The outlet of our pool cleaner twists out by hand, and wet fingers need something to hold inside its mouth. Please design that grip.

It sits on a flat seat in the outlet housing; measure up from there. The seat lies in an oval well, 103 x 88 mm at the bottom and 15 mm deep, and the grip should not stand out of it. Two 2.9 mm screws hold it, at 46.5 mm either side of the centre on the long axis. Directly beneath is the pump's round throat, 78 mm in bore. A 14 mm hub and vanes inside it keep fingers off the impeller; they end 2 mm below the seat. The jet passes straight through your part, so keep at least 2,400 mm² of the throat open. Chlorinated water, full sun, 30,000 a year.

Grip and jet compete for the same circle, so I put a thin ring on a plate that leaves most of the throat's bore open. It is one moulding, parted at the underside of the plate, in black UV-stabilised ABS: plain ABS turns brittle in full sun.

The ring is 54 mm across with a 2.3 mm wall. It leaves some 16 mm to the well's side for fingertips, and its top is 13 mm above the seat, 2 mm below the rim. Twenty small half-round ribs keep wet fingers from slipping.

The plate is 2 mm thick and 58 mm wide, so the throat stays open past both long edges: about 720 mm². A 38 mm centre hole adds 1,130 and two curved windows between ring and screws add 910. That makes roughly 2,750 mm² of the bore left open by the plate. The throat's own hub and vanes stand behind some 600 of it, so the jet itself gets about 2,150: 250 short of the 2,400 asked. The centre hole must grow from 38 to 46 mm, which adds about 450 clear of the vanes and makes 2,600; the lower ring round it then has to go. The plate runs out to the screws at both ends in 3.2 mm holes. A second, lower ring stands round the centre hole.

CAD program (CadQuery, mm):

```python
"""Outlet ring. The knurled ring in the mouth, on a plate that leaves the throat open at both sides.

x runs along the well's long axis and z up; the seat lies at z = 283, not at 0."""

from math import cos, pi, radians, sin, sqrt, tan
import cadquery as cq

DRAFT = 1  # degrees, on the grip's ribs


def level(z):
    return cq.Workplane("XY", origin=(0, 0, z))


def turned(points):
    """A solid of revolution: points are (radius, z) about z."""
    return cq.Workplane("XZ").polyline(points).close().revolve(360, (0, 0, 0), (0, 1, 0))


def lean(height, angle):
    """What a drafted wall gives way over its height."""
    return abs(height) * tan(radians(angle))


def posts(z, places, d, height, angle):
    """Round bosses, d across at z and narrowing away from it."""
    post = cq.Solid.makeCone(d / 2, d / 2 - lean(height, angle), height)
    return level(z).pushPoints(places).eachpoint(lambda loc: post.moved(loc))


THROAT_D = 78
THROAT_Z = (238, 281)
MOUTH = (52, 44.5)  # half axes
RING_D, RING_TOP, RING_SCREW_X = 54, 296, 46.5
RING_Z = THROAT_Z[1] + 2

r, top = RING_D / 2, RING_Z + 2

# two more ways for the jet, between the ring and the screws
r_in, r_out, y = r + 2.5, THROAT_D / 2, (RING_D - 10) / 2
x_in, x_out = sqrt(r_in**2 - y**2), sqrt(r_out**2 - y**2)
window = (
    level(RING_Z)
    .moveTo(x_in, -y)
    .lineTo(x_out, -y)
    .threePointArc((r_out, 0), (x_out, y))
    .lineTo(x_in, y)
    .threePointArc((r_in, 0), (x_in, -y))
    .close()
    .extrude(2)
    .edges("|Z")
    .fillet(1)
)

ring = (
    level(RING_Z)
    .ellipse(MOUTH[0] - 1.2, MOUTH[1] - 1.2)
    .circle(19)
    .pushPoints([(-RING_SCREW_X, 0), (RING_SCREW_X, 0)])
    .circle(1.6)
    .extrude(2)
    .intersect(level(RING_Z).rect(2 * MOUTH[0], RING_D + 4).extrude(2))
    .cut(window)
    .cut(window.mirror("YZ"))
)
ring = ring.union(turned([(r - 2.3, top), (r, top), (r - 0.2, RING_TOP), (r - 2.1, RING_TOP)]))
ring = ring.union(turned([(19, top), (21, top), (20.9, RING_TOP - 5), (19.1, RING_TOP - 5)]))
ring = ring.union(
    posts(top, [((r - 0.3) * cos(k * pi / 10), (r - 0.3) * sin(k * pi / 10)) for k in range(20)], 2.6, RING_TOP - top - 1.5, DRAFT)
)

result = ring
```
